Please design the bottom of a tracked robot's hull. Datum: its centre, x lengthwise, y across.

- The hull's side walls stand 334 mm apart inside. The end walls' lower inside corners lie at x = ±273.6. All are 5052 sheet, and the joint must keep water out.
- Two gearboxes stand on it, centred at x = ±220, y = 0. Each has four M6 threads in its foot, at ±44 and ±13 from its centre, reached from below. Each must be free to shift 0.8 mm any way until its shaft lines up.
- A gearbox can twist its foot lengthwise with 200 N·m. Two stiffening ribs, by others, run along the gearboxes' sides.
- A brake resistor that gives off 660 W in bursts sits at x = 135, y = 90, with fixing points 54 mm to each side in y. It needs a heat path.

The ground is 40 mm below; expect stones and mud. We need 30 a year.

The bottom closes the hull, anchors two gearboxes and cools a resistor. I make it one flat plate of 5052-H32, 547 × 334 × 3 mm, cut by laser. It welds to the walls, which are the same alloy, and carries the resistor's heat away.

A gearbox's 200 N·m acts over 88 mm between its screw rows: 200 / 0.088 = 2.3 kN, or 1.1 kN a screw. The ribs stiffen the plate against that.

The eight gearbox holes are 8 mm for M6 screws. That leaves 1 mm all round, enough for the 0.8 mm shift; wide washers cover the holes, and screws and washers are set in non-setting sealant to keep water out. The outer four holes lie only 9.6 mm from the plate's ends. An 18 mm washer there stops 0.6 mm short of the end seam, and lies over it once shifted by 0.8 mm, where a raised weld bead would tilt it. So I have the end seams ground flush below, before the gearboxes go in, for 25 mm either side of y = 0; the washers reach 13 + 9 + 0.8 = 22.8 mm. The end walls lean outward and their edges are cut square, which leaves a groove 1.5 mm deep under each seam: the weld that fills it keeps water out when its crown is gone.

Two 5 mm holes at x = 135, y = 36 and 144 take press-in M5 studs for the resistor, so it can be fitted from inside alone. The long edges are straight, which keeps the weld seams simple.

The model, in FreeCAD:

```python
"""Belly."""

import math
import FreeCAD as App
import Part
from FreeCAD import Vector

UP = Vector(0, 0, 1)


def grid(xs, ys):
    return [(x, y) for x in xs for y in ys]


def corners(x, y):
    return grid((-x, x), (-y, y))


CLINCH_STUD = (5, 16)
SHEET = 2
HUB_X = 220
HULL_INNER = 167
HULL_BELLY_SHEET = 3
HULL_END = [(275, 40), (350, 110)]
CHOPPER_AT = (135, 90)  # on the belly, which takes its heat
CHOPPER_EAR = 54
FLIPPER_BOX_FOOT_SCREWS = corners(44, 13)
FLIPPER_BOX_FOOT_HOLE = 8


def holes(points, d, depth):
    """Holes of one size."""
    return [Part.makeCylinder(d / 2, depth, Vector(x, y, 0), UP) for x, y in points]


FOOT_SCREWS = [(end * HUB_X + x, y) for end in (-1, 1) for x, y in FLIPPER_BOX_FOOT_SCREWS]
CHOPPER_STUDS = grid(CHOPPER_AT[:1], (CHOPPER_AT[1] - CHOPPER_EAR, CHOPPER_AT[1] + CHOPPER_EAR))

# The belly ends at the inner side of the hull's end sheet.
(x0, y0), (x1, y1) = HULL_END
half = x0 - SHEET * (y1 - y0) / math.hypot(x1 - x0, y1 - y0)

belly = Part.makeBox(2 * half, 2 * HULL_INNER, HULL_BELLY_SHEET, Vector(-half, -HULL_INNER, 0))
belly = belly.cut(holes(FOOT_SCREWS, FLIPPER_BOX_FOOT_HOLE, HULL_BELLY_SHEET))  # the end seams are ground flush below, for the outer holes' washers
belly = belly.cut(holes(CHOPPER_STUDS, CLINCH_STUD[0], HULL_BELLY_SHEET))

result = belly
Part.show(result)
```
